The lever selects forward, off and reverse on a toy's switch box; 30,000 a year. Heights are from the back of the box, radii from the pivot. The pivot is a post rising from 1.8 to 13.2 mm high, which tapers from 4 mm across at its foot to 3.76 at its tip; a 6 mm boss round its foot, 2.4 high, is the lever's seat. The front's inner face is at 15.2.

It swings 20 degrees each way and leaves through the top wall, whose outside is at radius 24. The slot runs from 4.5 to 10.3, with a lip 5.7 high at radius 22.4; its sides stop a 6 mm lever.

At radius 12.5, above and below the pivot, it carries a bronze wiper with a 1.15 x 1.75 mm hole, seated 4.15 mm high and facing the back. There too, a 3 mm ball presses on the front, whose pads lie at 14.4; its 2.8 mm spring spans 7.5 to 12.5. Allow 50 N at radius 32, sideways or straight back.

It pivots, slides and takes knocks, which suits acetal, and one moulding can hold wipers and detents.

The arm is 6 mm wide and 4 thick where it leaves the box. A push straight back is the worst: it bends the arm over the lip, 9.6 mm inside the load, at 50 x 9.6 / 16 = 30 MPa. The knob is 11 mm across, fluted for grip and bored through to keep its wall near 2.75 mm. At full swing it still clears the top of the box by about 0.6 mm.

Each spring well stands directly behind a wiper seat, so ball and wiper push against each other through the arm and don't tilt it. The wells are 3.25 mm at the mouth for the 3 mm balls. Small pegs, 0.05 mm over size, hold the wipers. The hub runs nearly from back to front, which keeps the lever square on its post.

The model, in CadQuery:

```python
"""Switch lever."""

import math
import cadquery as cq

PLAY = 0.15
DRAFT = 1
SEAT_DRAFT = 0.6
WALL = 1.8
BOX_DEPTH = 17
KNOB_AT = 32
KNOB = 11
KNOB_LENGTH = 14
KNOB_FLUTES = 14
LEVER_Z, LEVER, LEVER_ARM, LEVER_WIDTH, PIVOT, LEVER_HUB = 6, 2.5, 4, 6, 4, 7
MOTOR_TRACK = 6.5
SUPPLY_TRACK = 18.5
WIPER_WIDTH = 3.6
WIPER_SEAT = 4.15
WIPER_PEG = (1.2, 1.8)
WIPER_AT = (MOTOR_TRACK + SUPPLY_TRACK) / 2
WIPERS = [(0, WIPER_AT), (0, -WIPER_AT)]
WIPER_LEGS = (1.5, 4.5, 0.7)
BALL = 3
DETENT_PAD = 0.8
DETENT_FLOOR = 7.5


def slope(length, angle=DRAFT):
    return length * math.tan(math.radians(angle))


def peg(diameter, start, end, draft=DRAFT):
    """A boss or a cored hole, which narrows from start to end."""
    radius = diameter / 2
    return (
        cq.Workplane("XZ")
        .polyline([(0, start), (radius, start), (radius - slope(abs(end - start), draft), end), (0, end)])
        .close()
        .revolve(360, (0, 0, 0), (0, 1, 0))
    )


def block(width, height, start, end):
    """A rib or a pocket, which narrows from start to end."""
    less = 2 * slope(abs(end - start))
    return (
        cq.Workplane("XY", origin=(0, 0, start))
        .rect(width, height)
        .workplane(offset=end - start)
        .rect(width - less, height - less)
        .loft(ruled=True)
    )


top, roof = LEVER_Z + LEVER, BOX_DEPTH - WALL
ends = [(BOX_DEPTH + way * KNOB_LENGTH) / 2 for way in (1, -1)]

flutes = (
    cq.Workplane("XY", origin=(0, 0, ends[1]))
    .polarArray(KNOB / 2 + 0.15, 0, 360, KNOB_FLUTES)
    .circle(1.3 / 2)
    .extrude(KNOB_LENGTH)
)
knob = (
    peg(KNOB, top, ends[0])
    .union(peg(KNOB, top, ends[1]))
    .faces("<Z or >Z")
    .edges()
    .chamfer(0.8)
    .cut(flutes)
)

arm = (
    cq.Workplane("XY", origin=(0, (KNOB_AT + LEVER_HUB / 4) / 2, top))
    .rect(LEVER_WIDTH, KNOB_AT - LEVER_HUB / 4)
    .extrude(LEVER_ARM - LEVER)
)
part = (
    cq.Workplane("XY", origin=(0, (KNOB_AT - WIPER_AT) / 2, LEVER_Z))
    .slot2D(KNOB_AT + WIPER_AT + LEVER_WIDTH, LEVER_WIDTH, 90)
    .extrude(LEVER)
    .union(arm)
    .union(knob.translate((0, KNOB_AT, 0)))
)
for end in ends:
    part = part.cut(peg(KNOB / 2, end, top).translate((0, KNOB_AT, 0)))

# hub and wiper seats; a detent's well stands behind each wiper, so that the lever is pressed squarely on its seat
part = (
    part.union(peg(LEVER_HUB, top, WALL + 0.6))
    .union(peg(LEVER_HUB, top, roof - 0.3))
    .cut(peg(PIVOT + 0.2, WALL + 0.6, roof - 0.3, SEAT_DRAFT))
)
for x, y in WIPERS:
    part = (
        part.union(block(WIPER_WIDTH, 2 * WIPER_LEGS[0], LEVER_Z, WIPER_SEAT).translate((x, y, 0)))
        .union(block(*WIPER_PEG, WIPER_SEAT, WIPER_SEAT - 1).translate((x, y, 0)))
        .union(peg(LEVER_WIDTH - 0.2, top, roof - DETENT_PAD - PLAY, SEAT_DRAFT).translate((x, y, 0)))
        .cut(peg(BALL + 0.25, roof - DETENT_PAD - PLAY, DETENT_FLOOR, SEAT_DRAFT).translate((x, y, 0)))
    )

result = part
```
